A robot arm in a paint booth has a motor room at its shoulder, and the joint between that room and its cast cover must keep out solvent mist and hold 20 mbar of clean air inside. The room ends in a flat machined face, 207 mm outside and 168 mm inside diameter. The cover's rim is a 5 mm wide ring of the same outside diameter, widened inward round four M6 screws that stand on a 182 mm circle, 90° apart. The cover comes off for service; 300 seals are needed a year.

The seal has to survive solvent and fill a joint that only four screws close, about 143 mm apart along their circle. I choose FKM for the solvent and cut it from 1 mm sheet on a steel-rule die, since the shape is flat. FKM withstands hydrocarbons such as xylene, but ketones and esters, which many thinners contain, swell it. Only the gasket's outer edge meets the mist, so it must be looked at whenever the cover is off, and replaced if it has swollen.

The outside is 206.4 mm, half a millimetre inside the metal edge all round, so no rubber stands out to catch paint. The opening follows the room's 168 mm mouth. That makes a band 19 mm wide, broader than the cover's rim, so the four 6.6 mm screw holes lie inside it with 3.7 mm of rubber on their inner side. The screws then hold the gasket in place while the cover is fitted.

Closing the joint to 0.85 mm squeezes the sheet by 15 %.

The part in build123d (millimetres):

```python
"""Shoulder gasket."""

import math
from typing import NamedTuple
from build123d import *

DRAFT = 1.3  # of all sand castings
GASKET = 1
PITCH = {3: 0.5, 4: 0.7, 5: 0.8, 6: 1, 8: 1.25, 10: 1.5, 12: 1.75, 14: 1.5, 16: 2, 36: 1.5}
CLEAR = {3: 3.4, 4: 4.5, 5: 5.5, 6: 6.6, 8: 9, 10: 11, 12: 13.5, 16: 18}
UP = (0, 0, 1)
FRONT = (1, 0, 0)


class Holes(NamedTuple):
    """A pattern of holes that go down from a face: drilled, reamed or tapped."""

    face: Plane
    points: list
    d: float
    depth: float
    kind: str = "drilled"
    blind: bool = False
    sink: tuple = ()  # diameter and height of a counterbore or spot face above the face


def face_at(x, y, z, normal):
    return Plane((x, y, z), x_dir=UP if normal[0] else FRONT, z_dir=normal)


def level(z, normal=UP):
    return face_at(0, 0, z, normal)


def polar(radius, angle):
    return radius * math.cos(math.radians(angle)), radius * math.sin(math.radians(angle))


def ring(circle, count, start=None):
    """Points on a bolt circle, by default to both sides of x."""
    return [polar(circle / 2, (180 / count if start is None else start) + 360 * k / count) for k in range(count)]


def rounded(corners, inset=0):
    """The face inside corners (x, y) or (x, y, radius), counter-clockwise, drawn in by inset."""
    points, bends = [Vector(*c[:2]) for c in corners], []
    for k, point in enumerate(points):
        before, after = (point - points[k - 1]).normalized(), (points[(k + 1) % len(points)] - point).normalized()
        turn = math.atan2(before.cross(after).Z, before.dot(after))
        inward = Vector(-(before + after).Y, (before + after).X).normalized()
        point, side = point + inward * (inset / math.cos(turn / 2)), math.copysign(1, turn)
        radius = max(corners[k][2] - side * inset, 1) if len(corners[k]) > 2 else 0
        reach = radius * math.tan(abs(turn) / 2)
        bends.append((point - before * reach, point + inward * (side * radius * (1 / math.cos(turn / 2) - 1)), point + after * reach))
    edges = []
    for (start, middle, end), following in zip(bends, bends[1:] + bends[:1]):
        if (end - start).length > 1e-6:
            edges.append(Edge.make_three_point_arc(start, middle, end))
        if (following[0] - end).length > 1e-6:
            edges.append(Edge.make_line(end, following[0]))
    return Face(Wire(edges))


def lean(height):
    return height * math.tan(math.radians(DRAFT))


def turned(profile, at=Plane.XY, mode=Mode.ADD):
    """Revolves the corners (radius, z) about the plane's z."""
    revolve(Location(at) * Rot(90, 0, 0) * rounded(profile), Axis(at.origin, at.z_dir), mode=mode)


def places(holes, lift=0):
    return [Location(holes.face) * Pos(x, y, lift) for x, y in holes.points]


def core_size(d):
    return round(round((d - PITCH[d]) / 0.05) * 0.05, 2)


def drill_size(holes):
    if holes.kind == "tapped":
        return core_size(holes.d)
    return round(holes.d) - 0.25 if holes.kind == "reamed" else holes.d


def drilled_depth(holes):
    """A blind hole is drilled on past its thread or its reamed length."""
    return holes.depth + {"tapped": 3 * PITCH.get(holes.d, 0), "reamed": 1.5, "drilled": 0}[holes.kind] * holes.blind


def drill(*patterns):
    for holes in patterns:
        r, profile = holes.d / 2, [(0, 0), (0, -holes.depth), (holes.d / 2, -holes.depth), (holes.d / 2, 0)]
        if holes.blind:
            core, deep = drill_size(holes) / 2, drilled_depth(holes)
            profile[1:2] = [(0, -deep - 0.6 * core)] + [(core, -deep), (core, -holes.depth)] * (core < r)
        if holes.sink:
            profile = [(0, holes.sink[1]), *profile[1:], (holes.sink[0] / 2, 0), (holes.sink[0] / 2, holes.sink[1])]
        with BuildPart() as cutter:
            turned(profile)
        with Locations(*places(holes)):
            add(cutter.part, mode=Mode.SUBTRACT)


def clearance(face, points, m, depth, sink=()):
    return Holes(face, points, CLEAR[m], depth, sink=sink)


J2_BARREL_R = 105
J2_CAP_Y = 58
J2_RIM_R = 84
J2_CAP_POINTS = ring(182, 4)


def disc(radius):
    return Face(Wire.make_circle(radius))


J2_CAP_R = J2_BARREL_R - lean(J2_CAP_Y)
outline = disc(J2_CAP_R - 0.5)
opening = disc(J2_RIM_R)
points = J2_CAP_POINTS
m = 6

with BuildPart() as sheet:
    extrude(outline, GASKET, dir=UP)
    extrude(opening, GASKET, dir=UP, mode=Mode.SUBTRACT)
    drill(clearance(level(GASKET), points, m, GASKET))

result = sheet.part
```
